To know how far its piston has moved, a pipette counts the turns of its motor with a two-channel slotted light gate, and needs 48 counts a turn. This part interrupts the light. It goes on the motor's rear shaft, 1.5 mm across with a flat 0.5 mm from the axis. From the shaft's free end, the gate's 3 mm gap is centred at 0.6 mm and the motor's terminals begin at 4.8 mm. The gate's arms reach in to 5.7 mm from the shaft's axis, and the handle's wall leaves a clear radius of 8.4 mm. The shaft turns both ways and starts and stops at every dose, so the part should be light. 5,000 a year, used indoors and dry.

Two channels give four counts for each slot, so 48 counts need 12 slots. A black ABS injection moulding stops the light and weighs very little.

The disc is 16 mm across, which leaves 0.4 mm to the handle's wall, and 1.2 mm thick, so it has 0.9 mm on each side in the gate's gap. The slots are open at the rim and run in to a radius of 5.7 mm, exactly as far as the gate's arms reach. They are 1.7 mm wide, which makes slot and bar equal at a radius of 6.5 mm and the two halves of each signal nearly even.

A 1.2 mm disc alone would sit crooked on a 1.5 mm shaft. A hub 4 mm across therefore carries the bore to a length of 4 mm and still ends 0.8 mm short of the terminals. The bore has a flat to match the shaft, with 0.04 mm of play for adhesive.

The model, in OpenSCAD:

```openscad
// Encoder disc.

$fn = 96;

SHAFT_D = 1.5;
SHAFT_FLAT = 0.5;
DISC_D = 16;
DISC_SLOTS = 12;
eps = 0.01;

// Round boss of diameter d at z0, which narrows by taper degrees toward z1.
module pin(d, z0, z1, taper = 0) {
    h = z1 - z0;
    translate([0, 0, z0])
        cylinder(h = h, r1 = d / 2, r2 = d / 2 - h * tan(taper));
}

// The motor's shaft with its flat, or a seat for it.
module flatted(d, z0, z1) {
    translate([0, 0, z0])
        linear_extrude(z1 - z0)
            difference() {
                circle(d = d);
                translate([SHAFT_FLAT, -d])
                    square([d, 2 * d]);
            }
}

difference() {
    union() {
        linear_extrude(1.2)
            difference() {
                circle(d = DISC_D);
                for (i = [0 : DISC_SLOTS - 1])
                    rotate((i + 0.5) * 360 / DISC_SLOTS)
                        translate([DISC_D / 2, 0])
                            square([4.6, 1.7], center = true);
            }
        pin(4, 0, 4, taper = 1);
    }
    flatted(SHAFT_D + 0.04, -eps, 4 + eps);
}
```
